This piece joins two PFA tubes, 12.7 × 9.53 mm, fused on at opposite sides, and lets a hand valve shut the acid between them at 7 bar and 5 to 100 °C; 5,000 are needed a year. Measured up from the flat plate it is fixed to with four M5 screws, a 14 mm PTFE poppet comes down from 36 to 33 mm and presses with 540 N, and a PTFE rim rests at 36 mm on a ring 35 to 39 mm across, its tongue hooking 1.5 mm down outside the ring, within a skirt of 44.6 mm bore and 47.8 mm outside that ends at 32.9 mm. A 58.3 mm square bonnet lands at 41 mm, held by four steel sleeve nuts on a 41 mm square, each with a 6 mm barrel 25 mm long that ends at 45.35 mm and a 12 × 1.5 mm head, covered from below by a 12.4 mm plug.

The tubes must fuse to it and acid must not attack it, so it is PFA. I mould it with a side core for each port, then turn the seat and the rim's lip, so that the finishing marks run round and give no leak path.

The seat has a 10 mm bore and a 1.8 mm land, 67 mm², so 540 N gives 8 MPa. PFA yields at about 14 at room temperature but at only about 8 at 100 °C, so a seat shut hot has no margin, and its land will slowly flatten. The hand screw can follow it down, but before the mould is cut, a seat turned from PFA rod must be shut with 540 N at 100 °C and still hold 7 bar. Eight radial ribs, 2.6 mm thick, and two rings under the floor carry that load outward. The pot's wall is about 4.1 mm and sees 3 MPa at 7 bar. The chamber floor falls 10° to the outlet.

The rest is cored from above and below to a 2.5 mm deck, to keep walls even. Nut heads seat at 20.35 mm in round wells. Two ledges, 88 mm across, take the M5 screws clear of the tubes.

The model, in build123d:

```python
"""Body."""

from math import radians, tan
from build123d import *

DRAFT = 0.75
SLOPE = tan(radians(DRAFT))
WALL, RIB, CORE_PIN = 3, 2, 2.2
UP = (Align.CENTER, Align.CENTER, Align.MIN)
DOWN = (Align.CENTER, Align.CENTER, Align.MAX)
TUBE_BORE = 9.53
PORT_Z = 24.5
SIDE, BODY_H, SKIRT = 59.4, 41, 2
TOP_SIDE = SIDE - 2 * BODY_H * SLOPE
COLLAR_D, COLLAR_X = 14, 36
FOOT_L, FOOT_H, FOOT_CLIP = 88, 6.5, 3.5
MOUNT_D, MOUNT_BOSS, MOUNT_X, MOUNT_Y = 5.5, 9.5, 44, 73  # four M5
POCKET_H, CROSS_RIB_Z = 4.5, 18
GUSSET_X, GUSSET_TOP = 11, 23.5
DECK_T = 2.5
DECK_Z, TRAP_Z, TRAP_D = PORT_Z - DECK_T, 15, 15
CHAMBER_R, POT_R, FLOOR_Z, FLOOR_T, FLOOR_FALL = 17.5, 21.7, 22.8, 3.5, 10  # the floor drains to the outlet
FLOOR_RIBS, FLOOR_RIB_T, FLOOR_RIB_Z, HOOP_R, HOOP_Z, GATE_WELL = 8, 2.6, 6, 20.6, 11, 11
DRAIN_D, DRAIN_AT, NOTCH_W, NOTCH_H = 3, (24.3, 10), 8, 2
SEAT_BORE, SEAT_LAND, SEAT_R, SEAT_Z, WELL_Z = 10, 1.8, 8.5, 33, 19.7
RIM_Z, LIP_R, LIP_H, RIM_R, REGISTER_H, PADS = 36, 19.5, 1.5, 22.25, 2, 6  # the pot's lip, the ledge round it and its register
SCREW_PITCH = 41
BOSS_D = 10
TIE_T = 3.4
NUT_D = 6
NUT_L = 25
NUT_SHORT = 0.15  # boss and flange are drawn free; the screws squeeze them by this much before the washers land on the nuts
SCREW_FLOOR = 4.5
PLUG_D = 12.2
PLUG_L = 2.5
PLUG_GRIP = 0.2
RUN = 0.1
NUT_PRESS = 0.2
WASHER_Z = BODY_H + SCREW_FLOOR
NUT_Z = WASHER_Z - NUT_SHORT - NUT_L


def corners(z):
    """The places of the four body screws at height z."""
    return [Pos(x * SCREW_PITCH / 2, y * SCREW_PITCH / 2, z) for x in (-1, 1) for y in (-1, 1)]


def drafted(radius, height, mode=Mode.ADD):
    """A round boss or core that narrows away from its plane: upward, or downward if the height is negative."""
    return Cone(radius, radius - abs(height) * SLOPE, abs(height), rotation=(0 if height > 0 else 180, 0, 90), align=UP, mode=mode)


def make_mouth(plug_length):
    """The lead-in of a well, from z = 0 down; it lets a plug grip only near its tip."""
    with BuildPart() as mouth:
        Cone(PLUG_D / 2, (PLUG_D + PLUG_GRIP + RUN) / 2, plug_length - 1, align=DOWN)
    return mouth.part


def make_chamber():
    """The wetted room round the seat, and the well inside it."""
    with BuildPart() as chamber:
        with Locations((0, 0, RIM_Z)):
            drafted(CHAMBER_R, TRAP_Z - RIM_Z)
        split(bisect_by=Plane.XY.offset(FLOOR_Z).rotated((0, FLOOR_FALL, 0)))
        fillet(chamber.faces().sort_by(Axis.Z)[0].edges(), 1)
        with BuildSketch(Plane.XZ):  # seat
            land = SEAT_BORE / 2 + SEAT_LAND
            Polygon((0, WELL_Z), (SEAT_R + 0.2, WELL_Z), (SEAT_R, SEAT_Z - SEAT_R + land), (land, SEAT_Z), (0, SEAT_Z), align=None)
        revolve(axis=Axis.Z, mode=Mode.SUBTRACT)
        with BuildSketch(Plane.YZ), Locations((0, PORT_Z)):  # roof of the inlet
            Circle(COLLAR_D / 2)
            Rectangle(COLLAR_D, COLLAR_D / 2, align=(Align.CENTER, Align.MAX))
        extrude(amount=-POT_R, mode=Mode.SUBTRACT)
        with Locations((0, 0, SEAT_Z)):
            drafted(SEAT_BORE / 2, WELL_Z - SEAT_Z)
    return chamber.part


def make_bore(side):
    """The inlet (-1) runs to the well, the outlet (1) to the chamber."""
    with BuildPart() as bore:
        with Locations(Plane.YZ.offset(side * COLLAR_X)):
            drafted(TUBE_BORE / 2, COLLAR_X if side < 0 else CHAMBER_R - 3 - COLLAR_X)
    return bore.part


cut = True

with BuildPart() as body:
    with BuildSketch():
        Rectangle(SIDE, SIDE)
    extrude(amount=BODY_H, taper=DRAFT)
    with BuildSketch() as foot:
        Rectangle(SIDE, FOOT_L)
        chamfer(foot.vertices(), FOOT_CLIP)
    extrude(amount=FOOT_H, taper=DRAFT)
    for x in (-GUSSET_X, GUSSET_X):
        with BuildSketch(Plane((x, 0, FOOT_H))):
            Rectangle(RIB, FOOT_L - 1)
        with BuildSketch(Plane((x, 0, GUSSET_TOP))):
            Rectangle(RIB - 0.4, TOP_SIDE)
        loft(ruled=True)
    with BuildSketch():  # hollows under the deck and the ledges
        RectangleRounded(SIDE - 2 * SKIRT, SIDE - 2 * SKIRT, 1)
    extrude(amount=DECK_Z, taper=DRAFT, mode=Mode.SUBTRACT)
    with BuildSketch():  # the ledges are also cored round the mounting holes
        Rectangle(SIDE - 2 * SKIRT, FOOT_L - 2 * RIB)
        Rectangle(SIDE, SIDE, mode=Mode.SUBTRACT)
        Rectangle(WALL, FOOT_L, mode=Mode.SUBTRACT)
        with GridLocations(MOUNT_X + MOUNT_BOSS, MOUNT_Y + MOUNT_BOSS, 2, 2):
            RectangleRounded(2 * MOUNT_BOSS, 2 * MOUNT_BOSS, MOUNT_BOSS / 2, mode=Mode.SUBTRACT)
        with GridLocations(SIDE - 2 * FOOT_CLIP, FOOT_L - 2 * FOOT_CLIP - RIB, 2, 2):
            Circle(CORE_PIN / 2)
    extrude(amount=POCKET_H, taper=DRAFT, mode=Mode.SUBTRACT)
    with BuildSketch(Plane.XY.offset(BODY_H)):  # hollow above the deck
        RectangleRounded(TOP_SIDE - 2 * SKIRT, TOP_SIDE - 2 * SKIRT, 1)
    extrude(amount=PORT_Z - BODY_H, taper=DRAFT, mode=Mode.SUBTRACT)
    fillet(body.edges(Select.LAST).group_by(Axis.Z)[0], 0.5)
    with BuildPart():  # pot, with a bottom that follows the floor
        with Locations((0, 0, PORT_Z)):
            drafted(POT_R, RIM_Z - PORT_Z)
            drafted(HOOP_R - 0.5, -PORT_Z / 2)
        split(bisect_by=Plane.XY.offset(FLOOR_Z - FLOOR_T).rotated((0, FLOOR_FALL, 0)))
    with Locations((0, 0, PORT_Z)):  # ports
        Cylinder(COLLAR_D / 2, TOP_SIDE, rotation=(0, 90, 0))
    for side in (-1, 1):
        with Locations(Plane.YZ.offset(side * TOP_SIDE / 2)), Locations((0, PORT_Z)):
            drafted(COLLAR_D / 2, side * (COLLAR_X - TOP_SIDE / 2))
    rounds = [e for e in body.edges() if e.is_closed and abs(e.center().X) > TOP_SIDE / 2]
    fillet(rounds, 0.5)
    with Locations(*corners(PORT_Z)):  # screw bosses, tied to the pot
        drafted(BOSS_D / 2, BODY_H - PORT_Z)
    with BuildSketch(Plane.XY.offset(PORT_Z)), PolarLocations(POT_R + RIB, 4, 45):
        Rectangle(2 * WALL, TIE_T)
    extrude(amount=RIM_Z - LIP_H - REGISTER_H - 0.5 - PORT_Z, taper=DRAFT)
    with BuildSketch(Plane.XY.offset(PORT_Z)), PolarLocations(POT_R, PADS, 180 / PADS):  # pads that centre the retainer
        Rectangle(RIB, WALL)
    extrude(amount=RIM_Z - LIP_H - RUN - PORT_Z, taper=DRAFT)
    with Locations(*corners(DECK_Z)):  # nut wells
        drafted(TRAP_D / 2, TRAP_Z - DECK_Z)
    with BuildSketch(Plane.XY.offset(DECK_Z)), PolarLocations(HOOP_R + 0.7, 4, 45):
        Rectangle(RIB, TIE_T)
    extrude(amount=TRAP_Z + 0.5 - DECK_Z, taper=DRAFT)
    with BuildPart():  # two rings and ribs carry the seat's load to the nuts and the skirt
        with BuildSketch(Plane.XY.offset(DECK_Z)), PolarLocations(0, FLOOR_RIBS // 2, angular_range=180):
            Rectangle(TOP_SIDE - SKIRT, FLOOR_RIB_T)
        extrude(amount=FLOOR_RIB_Z - DECK_Z, taper=DRAFT)
        with BuildSketch(Plane.XZ):
            Polygon((SEAT_R + WALL, FLOOR_RIB_Z), (SIDE / 2, FLOOR_RIB_Z), (SIDE / 2, CROSS_RIB_Z + 1), (HOOP_R + 1, TRAP_Z + 0.5), align=None)
        revolve(axis=Axis.Z, mode=Mode.SUBTRACT)
        with BuildSketch(Plane.XZ):
            Polygon((HOOP_R - WALL, DECK_Z), (HOOP_R - WALL + 0.2, HOOP_Z), (HOOP_R - 0.2, HOOP_Z), (HOOP_R, DECK_Z), align=None)
        revolve(axis=Axis.Z)
        with Locations((0, 0, DECK_Z)):
            drafted(SEAT_R + 0.2, FLOOR_RIB_Z - DECK_Z)
    with Locations((0, 0, FLOOR_RIB_Z)):
        drafted(GATE_WELL / 2, WELL_Z - WALL - FLOOR_RIB_Z, Mode.SUBTRACT)
    add(make_chamber(), mode=Mode.SUBTRACT)
    with Locations((0, 0, PORT_Z)):
        add([make_bore(-1), make_bore(1)], mode=Mode.SUBTRACT)
    with Locations(*[place * Rot(180, 0, 0) for place in corners(TRAP_Z)]):
        Hole(PLUG_D / 2, NUT_Z - TRAP_Z)
        add(make_mouth(PLUG_L), mode=Mode.SUBTRACT)
    with Locations((0, 0, FOOT_H)), GridLocations(MOUNT_X, MOUNT_Y, 2, 2):
        Hole(MOUNT_D / 2, FOOT_H)
    x, y = DRAIN_AT  # a weep past the rim falls through the deck, and runs out under the skirt
    with PolarLocations(0, 4), Locations((x, -y, DECK_Z), (x, y, DECK_Z)):
        drafted(DRAIN_D / 2, DECK_T, Mode.SUBTRACT)
    with Locations((SIDE / 2, 0)):
        Box(2 * WALL, NOTCH_W, NOTCH_H, align=UP, mode=Mode.SUBTRACT)
    if cut:
        with Locations(*corners(BODY_H)):
            Hole((NUT_D - NUT_PRESS) / 2)
        with BuildSketch(Plane.XZ):  # ledge for the diaphragm's tongue, and register for the retainer
            ledge, out = RIM_Z - LIP_H, RIM_R + 1
            Polygon((LIP_R, RIM_Z), (LIP_R, ledge), (RIM_R, ledge), (RIM_R, ledge - REGISTER_H), (out, ledge - REGISTER_H), (out, RIM_Z), align=None)
        revolve(axis=Axis.Z, mode=Mode.SUBTRACT)

result = body.part
```
